We need the front end of a 6.9 kW servo motor, 8,000 a year. z runs rearward from the mounting face, y is up.

- Robot: pilot 180 j6, 4 deep; M12 screws on a 215 circle at 45°, driven from behind.
- Housing at z = 37.5: 191 across, flats 124 wide, corners recessed to radius 94.5. Its 178 spigot, 6 long with O-ring, enters this part; so does a 5 mm dowel at (-40, 87), 6 deep.
- Four M10 screws at (53, 84) and its quarter turns reach z = 21.5 and pull up to 21 kN.
- Floating bearing 80 x 18 at z = 11 to 29, 1,830 N radial; 3 mm wave spring ahead of it.
- Oil seal 62 x 7, z = -2 to 5.
- Winding ends: radius 55 to 76 from z = 15.5. Rotor: radius 52 from z = 34.

It passes 110 N m, at -15 to 100 °C, in splashing water. Room: 215 square.

Bearing load, torque and clamping all pass through this piece, and it mixes a 12.5 mm flange and thick horns with thin walls. A pressure die can't feed such lumps, so it is gravity die-cast in A356, with draft. The seal's bore is cast solid: a riser stands there, feeds the hub, and is drilled out.

The front wall is 6.2 mm, backed by eight radial ribs that end at z = 12.5, 3 mm short of the winding. The hub is 91 mm across, 5.5 mm of metal round the bearing, and stops at z = 30, clear of the rotor.

Bearing bore (H6) and spigot socket (H7, 6.5 deep) both open to the rear, so the lathe can cut them in one holding. The M10 threads engage 16 mm, 1.6 diameters, because the aluminium is soft. The dowel hole is 5.3 mm: it only clocks the joint, and the spigot centres it.

The model, in CadQuery:

```python
"""Front shield."""

import math
import cadquery as cq

FLANGE = 192
FLANGE_T = 12.5
FLANGE_CORNER_D = 242
PILOT_D, PILOT_H = 180, 4
PILOT_BORE = 168
BOLT_CIRCLE, BOLT_HOLE = 215, 14.5
BODY = 191
FLAT = 124
RECESS_R = 94.5  # from the axis to the floor of a recess
HORN_ROUND, RECESS_ROUND = 4.5, 6
FRONT_L = 37.5
FRONT_DRAFT = 0.8
CORE_DRAFT = 2
STOCK = 1.2  # on the machined faces of the die castings
BLEND = 2  # in their inside corners
LEAD_IN = 0.5
EAR_ROUND = 1
HORN = (53, 84)
QUARTERS = (0, 90, 180, 270)
TIE_SCREW = (10, 180)  # 20 N m
TIE_HEAD_AT = 201.5
DOWEL_PLACE = (-40, 87)
DOWEL_HOLE, DOWEL_DEPTH = 5.3, 7.5
SPIGOT_D = 178
SOCKET_DEPTH, SOCKET_MOUTH = 6.5, (0.75, 1.25)  # the mouth is wider than the free O-ring
ROOM_R = 87.8
FRONT_BEARING = (40, 80, 18)
FRONT_BEARING_AT = 11
WAVE_SPRING = (79, 70, 0.8, 3)
SEAL = (38, 62, 7)  # DIN 3760; its track is smaller than the bearing's bore, so that the bearing passes it untouched
SEAL_AT = -2
SEAL_STOP_D = 56
FRONT_WALL, FRONT_HUB_D, FRONT_HUB_AT = 5, 91, 30
RIB, RIB_DRAFT = 4.5, 2.5


def turned(point, degrees):
    c, s = math.cos(math.radians(degrees)), math.sin(math.radians(degrees))
    return (point[0] * c - point[1] * s, point[0] * s + point[1] * c)


def on_circle(diameter, count, start=0):
    return [turned((diameter / 2, 0), start + 360 * k / count) for k in range(count)]


def lean(length, degrees):
    return length * math.tan(math.radians(degrees))


TIE_PLACES = [turned(HORN, a) for a in QUARTERS]
BOLT_PLACES = on_circle(BOLT_CIRCLE, 4, 45)
TAP_PITCH = {3: 0.5, 4: 0.7, 5: 0.8, 6: 1, 10: 1.5}


def revolved(profile):
    """A closed profile of (radius, z) points, turned about the z axis."""
    return cq.Workplane("XZ").polyline(profile).close().revolve(360, (0, 0, 0), (0, 1, 0))


def bore(profile):
    """The room between a profile and the axis."""
    return revolved([(0, profile[0][1]), *profile, (0, profile[-1][1])])


def body_outline(inset=0):
    half, horn = BODY / 2 - inset, FLAT / 2 - inset
    floor = (RECESS_R - inset) * math.sqrt(2) - horn
    outer, inner = HORN_ROUND - inset, RECESS_ROUND + inset
    quarter = [(half, horn), (floor, horn), (horn, floor), (horn, half)]
    points = [turned(p, a) for a in QUARTERS for p in quarter]
    reach = floor + 1
    recesses = cq.selectors.BoxSelector((-reach, -reach, -1), (reach, reach, 1))
    return (
        cq.Sketch()
        .polygon([*points, points[0]])
        .vertices(-recesses)
        .fillet(outer)
        .reset()
        .vertices(recesses)
        .fillet(inner)
        .reset()
    )


def rib_pockets(inner, outer, z, depth):
    """The rounded pockets between eight radial ribs, from their crests at z down to a wall."""
    between = cq.Sketch().circle(outer).circle(inner, mode="s")
    for angle in (0, 45, 90, 135):
        between = between.rect(2 * BODY, RIB, angle=angle, mode="s")
    between = between.vertices().fillet(1.5 * BLEND).reset()
    return (
        cq.Workplane(cq.Plane(origin=(0, 0, z), xDir=(1, 0, 0), normal=(0, 0, -1)))
        .placeSketch(between)
        .extrude(depth, taper=RIB_DRAFT)
        .faces("<Z")
        .edges()
        .fillet(0.8 * BLEND)
    )


def tap_depths(size, engaged):
    """How deep a blind hole is tapped and drilled for a screw that goes in so far."""
    return engaged + 1.6 * TAP_PITCH[size], engaged + 3.2 * TAP_PITCH[size]


def drilled(d, depth):
    """A blind hole down from z = 0, with the drill's point."""
    return revolved([(0, 1), (d / 2, 1), (d / 2, -depth), (0, -depth - 0.3 * d)])


def tapped(size, engaged):
    thread, depth = tap_depths(size, engaged)
    tap = cq.Workplane("XY", origin=(0, 0, -thread)).circle(size / 2).extrude(thread + 1)
    return drilled(size - TAP_PITCH[size], depth).union(tap)


def socket_profile(z, way):
    """The counterbore that takes a spigot; way is 1 if it runs rearward from the face at z."""
    r, (wide, long) = SPIGOT_D / 2, SOCKET_MOUTH
    return [(r + 2 * wide, z - way * long), (r + wide, z), (r, z + way * long), (r, z + way * SOCKET_DEPTH)]


SEAL_STOP_AT = SEAL_AT + SEAL[2]
SPRING_AT = FRONT_BEARING_AT - WAVE_SPRING[3]
FRONT_WEB_AT = FRONT_BEARING_AT + 4
FRONT_BORE = [
    (FRONT_BEARING[1] / 2 + LEAD_IN, FRONT_HUB_AT),
    (FRONT_BEARING[1] / 2, FRONT_HUB_AT - 2 * LEAD_IN),
    (FRONT_BEARING[1] / 2, SPRING_AT),
    (SEAL_STOP_D / 2, SPRING_AT),
    (SEAL_STOP_D / 2, SEAL_STOP_AT),
]
SEAL_BORE = [
    (SEAL[1] / 2 + LEAD_IN, SEAL_AT - LEAD_IN),
    (SEAL[1] / 2, SEAL_AT + 2 * LEAD_IN),
    (SEAL[1] / 2, SEAL_STOP_AT),
    (SEAL_STOP_D / 2, SEAL_STOP_AT),
]
PILOT_PROFILE = [
    (PILOT_D / 2 - LEAD_IN, -PILOT_H),
    (PILOT_D / 2, LEAD_IN - PILOT_H),
    (PILOT_D / 2, 0),
    (FLANGE_CORNER_D / 2 + 1, 0),
]
TIE_ENGAGED = FRONT_L - (TIE_HEAD_AT - TIE_SCREW[1])


def front_shield_casting():
    end, grown = FRONT_L + STOCK, (FLANGE - BODY) / 2 - 0.1
    hub = FRONT_HUB_D / 2 + lean(FRONT_HUB_AT - FLANGE_T, CORE_DRAFT)
    wall = ROOM_R - lean(end - FLANGE_T, CORE_DRAFT)

    # the inside
    room = revolved([
        (hub, FLANGE_T),
        (wall, FLANGE_T),
        (ROOM_R, end),
        (0, end),
        (0, FRONT_HUB_AT + STOCK),
        (FRONT_HUB_D / 2, FRONT_HUB_AT + STOCK),
    ]).union(rib_pockets(hub, wall, FLANGE_T, FLANGE_T - FRONT_WALL))

    # the flange plate, trimmed to its outline once the body is blended into it
    base = cq.Workplane("XY", origin=(0, 0, -STOCK))
    plate = base.circle(FLANGE).extrude(FLANGE_T + STOCK)
    body = base.placeSketch(body_outline(-grown)).extrude(end + STOCK, taper=FRONT_DRAFT)
    reach = FLANGE_CORNER_D / 2
    foot = cq.selectors.BoxSelector(
        (-reach, -reach, FLANGE_T - 0.1), (reach, reach, FLANGE_T + 0.1), boundingbox=True
    )
    casting = plate.union(body).edges(foot).fillet(1.5)

    flange = (
        cq.Sketch()
        .rect(FLANGE, FLANGE)
        .circle(FLANGE_CORNER_D / 2, mode="i")
        .vertices()
        .fillet(HORN_ROUND)
        .reset()
    )
    casting = casting.intersect(base.placeSketch(flange).extrude(end + STOCK, taper=FRONT_DRAFT))
    casting = (
        casting.edges()
        .filter(lambda e: abs(e.Center().z - FLANGE_T) < 0.01 and e.Center().Length > FLANGE_CORNER_D / 2 - 2)
        .fillet(EAR_ROUND)
    )

    pilot = PILOT_D / 2 + STOCK
    casting = casting.union(revolved([
        (PILOT_BORE / 2 - 2, 0),
        (PILOT_BORE / 2, -PILOT_H - STOCK),
        (pilot, -PILOT_H - STOCK),
        (pilot + 0.3, 0),
    ]))
    casting = casting.union(bore([(SEAL[1] / 2 + 7, SEAL_AT - LEAD_IN), (SEAL[1] / 2 + 10, 0)]))  # the seal's boss
    casting = (
        casting.edges("%CIRCLE")
        .filter(lambda e: abs(e.Center().z + STOCK) < 0.01 and e.IsClosed() and e.radius() < FLANGE / 2)
        .fillet(BLEND)
    )
    casting = casting.cut(room)

    seat = FRONT_BEARING[1] / 2 - STOCK  # the seal's bore is cast solid: the riser stands on it, and feeds the hub
    pocket = bore([(seat - 0.9, FRONT_WEB_AT), (seat, FRONT_HUB_AT + 2 * STOCK)])
    return casting.cut(pocket.faces("<Z").edges().fillet(BLEND))


shield = front_shield_casting()
shield = shield.cut(cq.Workplane("XY", origin=(0, 0, FRONT_L)).rect(2 * FLANGE, 2 * FLANGE).extrude(2 * STOCK))
shield = shield.cut(revolved([(0, -2 * PILOT_H), (0, -PILOT_H), *PILOT_PROFILE, (PILOT_PROFILE[-1][0], -2 * PILOT_H)]))
shield = shield.cut(bore(socket_profile(FRONT_L, -1)))
shield = shield.cut(bore([(FRONT_HUB_D / 2 + 1, FRONT_L), (FRONT_HUB_D / 2 + 1, FRONT_HUB_AT), *FRONT_BORE]))
shield = shield.cut(bore(SEAL_BORE))
shield = shield.cut(cq.Workplane("XY").pushPoints(BOLT_PLACES).circle(BOLT_HOLE / 2).extrude(FLANGE_T + 1))
for x, y in TIE_PLACES:
    shield = shield.cut(tapped(TIE_SCREW[0], TIE_ENGAGED).translate((x, y, FRONT_L)))
shield = shield.cut(drilled(DOWEL_HOLE, DOWEL_DEPTH).translate((*DOWEL_PLACE, FRONT_L)))

result = shield
```
